Needed: 2,400 a year of the axle that carries an intermediate gear inside an oil-filled robot joint. The gear's play against its mate is set with this axle, from outside, once both gears are in place.

Depths count inward from the flat pad outside the housing.

- Pad: three M4 threads on a 33 mm circle; 42 mm diameter is free for a head. In half of the joints one thread lies on the line through both gears' centres, on the side away from the mate. In the other half one lies on the mate's side, 20° anticlockwise of that line as seen from outside.
- Wall: bore 24 H7, down to 38 mm.
- Gear bearing: bore 20 mm, from 44 to 60 mm; its inner ring stands still.
- Far support: a bush of 16 mm bore, from 62 to 74 mm, in line with the wall's bore.
- Setting: the gear must move at least 0.2 mm either way along the line to its mate, then stay clamped.
- Radial load up to 1.4 kN.
- No oil may pass outward.

Both supports are fixed, so only the bearing's seat can move the gear. I make that seat eccentric by 0.4 mm. Turned 40° either way from square, it shifts the gear 0.4 × sin 40° = 0.26 mm. That holds where a thread lies on the line to the mate. Where it lies 20° off, the eccentric is already 20° off square at mid-slot, and from there the gear moves 0.4 × (sin 60° − sin 20°) = 0.21 mm toward its mate. This case sets the length of the slots: with 35° either way the gear would move only 0.19 mm, 0.01 mm short of the need.

The axle is turned from 42CrMo4, the eccentric is milled, and the three seats are ground. The shank is 23.98 mm, the eccentric 19.99 mm and the foot 15.98 mm. A short cone ahead of the eccentric finds the bearing. Even if the foot carried nothing, 1.4 kN × 8 mm on the 20 mm seat gives only 14 MPa.

The head, 41 x 6 mm, has three curved slots 4.5 mm wide for the M4 screws, with about 7 mm of metal between them. Two 4 mm holes take a pin spanner. A groove 1.6 mm deep in the shank squeezes a 2 mm O-ring by 20% and keeps the oil in.

The model, in CadQuery:

```python
"""Idler axle. The pad is at z = 0 and Z points out of the housing, so depths are negative; the eccentric points to +X."""

import math
import cadquery as cq


def polar(radius, angle, centre=(0, 0)):
    return centre[0] + radius * math.cos(math.radians(angle)), centre[1] + radius * math.sin(math.radians(angle))


def ring(circle, count, first=0, centre=(0, 0)):
    return [polar(circle / 2, first + 360 * k / count, centre) for k in range(count)]


ECCENTRIC = 0.4
ECCENTRIC_TURN = 40
GEAR_WIDTH = 16
CLOSE = 0.02
K5 = 0.01
O_GROOVE, O_WIDTH = 1.6, 2.8  # for 2 mm cord: squeezed 20%, the groove filled to 70%
AXLE_REACH = 44
AXLE_CIRCLE = 33
AXLE_SHANK = 24
AXLE_HEAD = 41
AXLE_SEAL = -8
SLOT_AT = 90


def turned(profile):
    """A closed profile of (radius, z), revolved about Z."""
    return cq.Workplane("XZ").polyline(profile).close().revolve(360, (0, 0), (0, 1))


def tube(bore, outside, z0, z1):
    return [(bore / 2, z0), (outside / 2, z0), (outside / 2, z1), (bore / 2, z1)]


def lathe(start, outside, chamfer):
    """The turned blank along Z from start. outside: (diameter, where it ends). Every outer corner has the chamfer."""
    z, points = start, [(0, start)]
    for d, end in outside:
        points += [(d / 2 - chamfer, z), (d / 2, z + chamfer), (d / 2, end)]
        z = end
    points[-1:] = [(d / 2, z - chamfer), (d / 2 - chamfer, z), (0, z)]
    return turned(points)


def setting_slots(circle, width, z0, z1):
    """The three curved slots by which an eccentric is turned and clamped."""
    inner, outer = (circle - width) / 2, (circle + width) / 2
    slots = cq.Workplane("XY", origin=(0, 0, z0))
    for k in range(3):
        middle = SLOT_AT + 120 * k
        first, last = middle - ECCENTRIC_TURN, middle + ECCENTRIC_TURN
        slots = (
            slots.moveTo(*polar(inner, first))
            .threePointArc(polar(inner, middle), polar(inner, last))
            .threePointArc(polar(width / 2, last + 90, polar(circle / 2, last)), polar(outer, last))
            .threePointArc(polar(outer, middle), polar(outer, first))
            .threePointArc(polar(width / 2, first - 90, polar(circle / 2, first)), polar(inner, first))
            .close()
        )
    return slots.extrude(z1 - z0)


JOURNAL, JOURNAL_FROM = 20 - K5, 0.2 - AXLE_REACH - GEAR_WIDTH  # the eccentric; the cone before it finds the bearing
AXLE = [
    (16 - CLOSE, JOURNAL_FROM - 1.5),
    (18.7, JOURNAL_FROM),
    (JOURNAL + 2 * ECCENTRIC + 0.4, -AXLE_REACH),
    (AXLE_SHANK - CLOSE, 0),
    (AXLE_HEAD, 6),
]
AXLE_GROOVE = (AXLE_SHANK - 2 * O_GROOVE, AXLE_SHANK + 1, AXLE_SEAL - O_WIDTH / 2, AXLE_SEAL + O_WIDTH / 2)
AXLE_SLOTS = (AXLE_CIRCLE, 4.5, 0, 6)  # circle, width, from, to

eccentric = turned(tube(JOURNAL, AXLE_SHANK + 4, JOURNAL_FROM, -AXLE_REACH)).translate((ECCENTRIC, 0, 0))
spanner_hole = turned([(0, 6), (2, 6), (2, 2), (0, 2 - 2 * math.tan(math.radians(20)))])

result = (
    lathe(-73, AXLE, 1)
    .cut(turned(tube(*AXLE_GROOVE)))
    .cut(eccentric)
    .cut(setting_slots(*AXLE_SLOTS))
)
for x, y in ring(14, 2):
    result = result.cut(spanner_hole.translate((x, y, 0)))
```
